Plates from different makers have sides up to 2 degrees out of parallel. At the end of each gripper finger we therefore want a swinging carrier for two rubber pads, so that both always touch.

Datum: the pivot axis, which crosses the middle of the finger. The finger is 6.4 mm wide along that axis and 5 mm thick in the gripping direction. It has a slot right through its thickness, 3.2 mm wide and 20.4 mm long, centred on the pivot. A 2.5 mm pin, 6 mm long, turns in the finger's cross hole. The finger ends 19.8 mm beyond the pivot, with its front and back edges there rounded to 2 mm, and the carrier should not stand out past it.

The pads are 7 x 8.5 mm and 1.5 mm thick, centred 15.5 mm either side of the pivot. Their gripping faces lie 9.55 mm from the finger's middle. Together they carry 18 N. Nothing may drop out when the hand is empty. Two per hand, 200 a year, wiped with alcohol.

The carrier has to swing a little, stop by itself and stay slim. A bar with a lug on its back does all three, milled from 6061 and anodised.

The lug is 3.15 mm wide in the 3.2 mm slot, so it guides the carrier sideways. It is 13.5 mm long, which leaves room to swing. The pin is pressed into its 2.485 mm hole and turns in the finger, so it cannot fall out.

The bar is 39.5 mm long and ends level with the fingertip. It stands 1.05 mm off the finger. The end away from the fingertip touches after 1.05 / 19.75 = 3 degrees. The other way the bar meets the finger where the tip's rounding begins, 17.8 mm from the pivot, after 1.05 / 17.8 = 3.4 degrees. Both cover the 2 degrees and need no separate stop.

Beside the lug, each pad's 9 N bends the 7 x 3 mm bar with a lever of 8.75 mm, only 7.5 MPa. Lands 1.5 mm high carry the pads and bring their faces to 9.55 mm. The middle stays back, so only the pads meet the plate.

CAD program (build123d, mm):

```python
"""Rocker. Swings on its lug in the finger's slot, so that both pads bear on the plate. The pivot is the x axis."""

from build123d import *

PIN_TIGHT = 2.485
LEAD_IN = 0.3
BAR_T = 5
FINGER_SLOT = (20.4, 3.2)
ROCKER_L, ROCKER_W, LUG_L = 39.5, 7, 13.5
ROCKER_GAP = 1.05
ROCKER_T = 3
LAND_H = 1.5
LUG_W = FINGER_SLOT[1] - 0.05
PAD_L = 8.5
LAND_Y = BAR_T / 2 + ROCKER_GAP + ROCKER_T + LAND_H


def seat_hole(d, depth):
    """A hole with a lead-in chamfer."""
    CounterSinkHole(d / 2, d / 2 + LEAD_IN, depth, 90)


back, end, land = -BAR_T / 2 - ROCKER_GAP, ROCKER_L / 2, ROCKER_L / 2 - PAD_L
with BuildPart() as rocker:
    with BuildSketch(Plane.YZ):
        Polygon((back, -end), (back, end), (-LAND_Y, end), (-LAND_Y, land), (back - ROCKER_T, land - LAND_H),
                (back - ROCKER_T, LAND_H - land), (-LAND_Y, -land), (-LAND_Y, -end))
    extrude(amount=ROCKER_W / 2, both=True)
    with Locations((0, back, 0)):
        Box(LUG_W, BAR_T + ROCKER_GAP, LUG_L, align=(Align.CENTER, Align.MIN, Align.CENTER))
    chamfer(rocker.edges().group_by(Axis.Y)[-1].filter_by(Axis.Z), LEAD_IN)
    with Locations(Location((LUG_W / 2, 0, 0), (0, 90, 0))):
        seat_hole(PIN_TIGHT, LUG_W)

result = rocker.part
```
